- Holds the free corners of two horizontal aluminium decks at the right distance. Film rollers run between the decks, and motors stand on the upper one.
- Datum: the lower deck's top face. The upper deck's underside is at 564 mm.
- Each deck is 15.9 mm thick and has one 11 mm hole on the post's axis, reached from outside.
- The nearest roller is 82.6 mm across, its axis 75 mm from the post's.
- The decks' other ends are bolted to a stiff frame. At 50 rpm the upper deck and what it carries pull sideways with 1.3 kN, most of it taken by that frame.
- The post rides 1.2 m from the axis of rotation, so every kilogram there adds 33 N.
- Quantity: 30 a year.

The length must be right and the ends square; the rest is a plain bar. I saw it from 38.1 mm round 6061-T6, face both ends in the lathe to 564 mm, tap them and anodise it.

Aluminium weighs 1.7 kg here, where steel would weigh 5.0 kg and pull outward with over 100 N more. It is strong enough: if the post alone took the whole 1.3 kN, held rigidly at both ends, it would see 1,300 x 282 = 367,000 N mm. Over a section modulus of 5,430 mm³ that is 68 N/mm².

The diameter also gives each deck a broad, flat seat, which helps to keep the corner square. It leaves 15 mm to the nearest roller. Each end has an M10 thread 24 mm deep, drilled 4.5 mm deeper for the tap. An M10 x 35 screw through the deck then engages 19 mm, almost two diameters, as suits aluminium.

The part in FreeCAD (millimetres):

```python
"""Deck post."""

import FreeCAD as App
import Part
from FreeCAD import Vector

PITCH = {5: 0.8, 6: 1, 8: 1.25, 10: 1.5, 12: 1.75, 16: 2, 18: 1, 20: 2.5}  # by thread size; M18 is a fine thread
UP = Vector(0, 0, 1)
DOWN = Vector(0, 0, -1)
DECK_LOW = 673
DECK_HIGH = 1237
DECK_POST_D = 38.1


def rod(d, at, way, length):
    """A cylinder of diameter d."""
    return Part.makeCylinder(d / 2, length, at, way)


def bore(solid, d, at, way, length):
    return solid.cut(rod(d, at, way, length))


def tapped(solid, d, at, way, depth):
    """A blind tapped hole, drilled three pitches deeper at the core size."""
    solid = bore(solid, d, at, way, depth)
    return bore(solid, round(d - PITCH[d], 1), at, way, depth + 3 * PITCH[d])


length = DECK_HIGH - DECK_LOW
post = rod(DECK_POST_D, Vector(0, 0, 0), UP, length)
post = tapped(post, 10, Vector(0, 0, 0), UP, 24)
post = tapped(post, 10, Vector(0, 0, length), DOWN, 24)

result = post
Part.show(result)
```
